We need the lower wall round the drive end of a driverless pallet truck, 300 a year. x runs forward from the fork heel, y from the centre line, z from the floor.

It is fixed round a 12 mm deck at z = 236 to 248, and carries castor shelves at z = 144 to 156 and a bumper bar centred at z = 30. The drive can press the bumper against a wall with 2.2 kN. The removable hood's inside is at y = ±319 and x = 52, and takes M8 screws each side at x/z = 130/244 and 201/169. The deck's edge is notched behind the upper screws, 22 wide and 13 deep, to clear their nuts. In front, the outline bows out to x = 355.

A safety scanner looks forward at z = 168. Lift arms move through the back within y = ±187. The wheel unit swings 115 round x = 230. Provide for lamps with M16 studs at y = ±215, z = 108, a 22 mm charging socket on the left at x = 178, z = 112, and the bumper's cable on the right at x = 90, z = 30. Floors are smooth.

One strip of 4 mm S235 forms the front, both sides and the rear corners. It is laser-cut flat with all its holes, then folded at the back and rolled at the front, so no joints need fitting and no press tool is needed.

The sides stand at y = ±318, 1 mm inside the hood. At the back the ends turn in and stop at y = ±192, which leaves 5 mm beside the lift arms and stiffens the free edges.

The lower edge is 12 above the floor. At the rear the wall rises to z = 258, 10 over the deck, so deck and hood screws both have metal to hold to. From x = 216 forward it drops to z = 156: that is 12 under the scanner's plane and level with the top of the castor shelves.

Holes of 10.5 take M8 weld nuts, so the hood's screws go in from outside. The lamps get 16.5 holes and the socket 22.3. Each side also has four slanted oval slots, 64 × 9.

The model, in FreeCAD:

```python
"""Skirt."""

import FreeCAD as App
import Part
from FreeCAD import Vector
from math import acos, cos, degrees, radians, sin, tan

SIDES = (-1, 1)
UP = Vector(0, 0, 1)
WELD_NUT = (10.5, 14, 6.5)  # DIN 929 M8: hole, across flats, height
HEAD_BACK, HEAD_W, HEAD_BACK_R = 50, 642, 11
CORNER_X, CORNER_R, BOW, BOW_FLAT = 243, 86, 14, 5  # the front bows out by 14 degrees a side
BOW_R = (HEAD_W / 2 - CORNER_R) / sin(radians(BOW)) + CORNER_R - BOW_FLAT / tan(radians(BOW))
COVER_T = 2
SEAM_X = 220
COVER_PLAY = 1  # between the hood and the skirt
SKIRT_IN = COVER_T + COVER_PLAY
HOOD_SCREWS = ((130, 244), (201, 169))
SKIRT_T, SKIRT_BOTTOM, SKIRT_FRONT, SKIRT_TOP, SKIRT_RETURN = 4, 12, 156, 258, 192
SLOT_AT, SLOT_PITCH, SLOT_L, SLOT_W, SLOT_LEAN = (116, 59), 43, 64, 9, 12
BUMPER_X = 74
BUMPER_Z = 30
LAMP_Y = 215
LAMP_Z = 108
LAMP_THREAD = 16
SOCKET_AT, PANEL_HOLE = (178, 112), 22.3  # charging socket


def polar(r, angle, centre=Vector(0, 0, 0)):
    return centre + Vector(r * cos(radians(angle)), r * sin(radians(angle)), 0)


def fold_line(fold, inset=0):
    """The edges of a fold, so far in from its outer face."""
    start, heading, moves = fold
    here, edges = polar(inset, heading + 90, start), []
    for move in moves:
        if isinstance(move, tuple):
            r = move[0] - inset
            centre = polar(r, heading + 90, here)
            middle, there = (polar(r, heading - 90 + move[1] * part, centre) for part in (0.5, 1))
            edges.append(Part.Arc(here, middle, there).toShape())
            heading += move[1]
        else:
            there = polar(move, heading, here)
            edges.append(Part.LineSegment(here, there).toShape())
        here = there
    return edges


def sheet_section(fold, t):
    outer, inner = fold_line(fold), fold_line(fold, t)
    end = Part.LineSegment(outer[-1].Vertexes[-1].Point, inner[-1].Vertexes[-1].Point).toShape()
    start = Part.LineSegment(inner[0].Vertexes[0].Point, outer[0].Vertexes[0].Point).toShape()
    return Part.Face(Part.Wire([*outer, end, *reversed(inner), start]))


def front_fold(x, grow=0):
    """The moves of the head's plan from x on the right, round the front, to x on the left."""
    corner = (CORNER_R + grow, 90 - BOW)
    return [CORNER_X - x, corner, BOW_FLAT, (BOW_R + grow, 2 * BOW), BOW_FLAT, corner, CORNER_X - x]


def skirt_fold():
    back = (HEAD_BACK_R - SKIRT_IN, 90)
    turn_in = HEAD_W / 2 - HEAD_BACK_R - SKIRT_RETURN
    start = Vector(HEAD_BACK + SKIRT_IN, -SKIRT_RETURN, 0)
    return start, -90, [turn_in, back, *front_fold(HEAD_BACK + HEAD_BACK_R, -SKIRT_IN), back, turn_in]


def across(x, z, r):
    """A round cutter through both sides."""
    return Part.makeCylinder(r, 2 * HEAD_W, Vector(x, -HEAD_W, z), Vector(0, 1, 0))


def slot(x, z):
    """A leaning elliptical cutter through both sides."""
    centre = Vector(x, -HEAD_W, z)
    lean = radians(SLOT_LEAN)
    major = centre + Vector(cos(lean), 0, sin(lean)) * (SLOT_L / 2)
    minor = centre + Vector(-sin(lean), 0, cos(lean)) * (SLOT_W / 2)
    ellipse = Part.Ellipse(major, minor, centre).toShape()
    return Part.Face(Part.Wire([ellipse])).extrude(Vector(0, 2 * HEAD_W, 0))


SKIRT_FOLD = skirt_fold()
BOW_X = fold_line(SKIRT_FOLD)[5].Curve.Center.x
LAMP_ANGLE = 90 - degrees(acos(LAMP_Y / (BOW_R - SKIRT_IN)))

section = sheet_section(SKIRT_FOLD, SKIRT_T).translated(UP * SKIRT_BOTTOM)
skirt = section.extrude(UP * (SKIRT_TOP - SKIRT_BOTTOM))

front = Part.makeBox(200, 2 * HEAD_W, 200, Vector(SEAM_X - 4, -HEAD_W, SKIRT_FRONT))
front = front.makeFillet(3, [e for e in front.Edges if e.Length > HEAD_W])

cutters = [front]
cutters += [slot(SLOT_AT[0], SLOT_AT[1] + k * SLOT_PITCH) for k in range(4)]
cutters += [across(x, z, WELD_NUT[0] / 2) for x, z in HOOD_SCREWS]
for s in SIDES:
    lamp = polar(BOW_R, s * LAMP_ANGLE, Vector(BOW_X, 0, LAMP_Z))
    cutters.append(Part.makeCylinder(LAMP_THREAD / 2 + 0.25, 2 * SKIRT_T, lamp, polar(-1, s * LAMP_ANGLE)))
cutters.append(
    Part.makeCylinder(PANEL_HOLE / 2, 2 * SKIRT_T, Vector(SOCKET_AT[0], HEAD_W / 2, SOCKET_AT[1]), Vector(0, -1, 0))
)
cutters.append(  # the bumper's lead
    Part.makeCylinder(8 / 2, 2 * SKIRT_T, Vector(BUMPER_X + 16, -HEAD_W / 2, BUMPER_Z), Vector(0, 1, 0))
)
for cutter in cutters:
    skirt = skirt.cut(cutter)

result = skirt
Part.show(result)
```
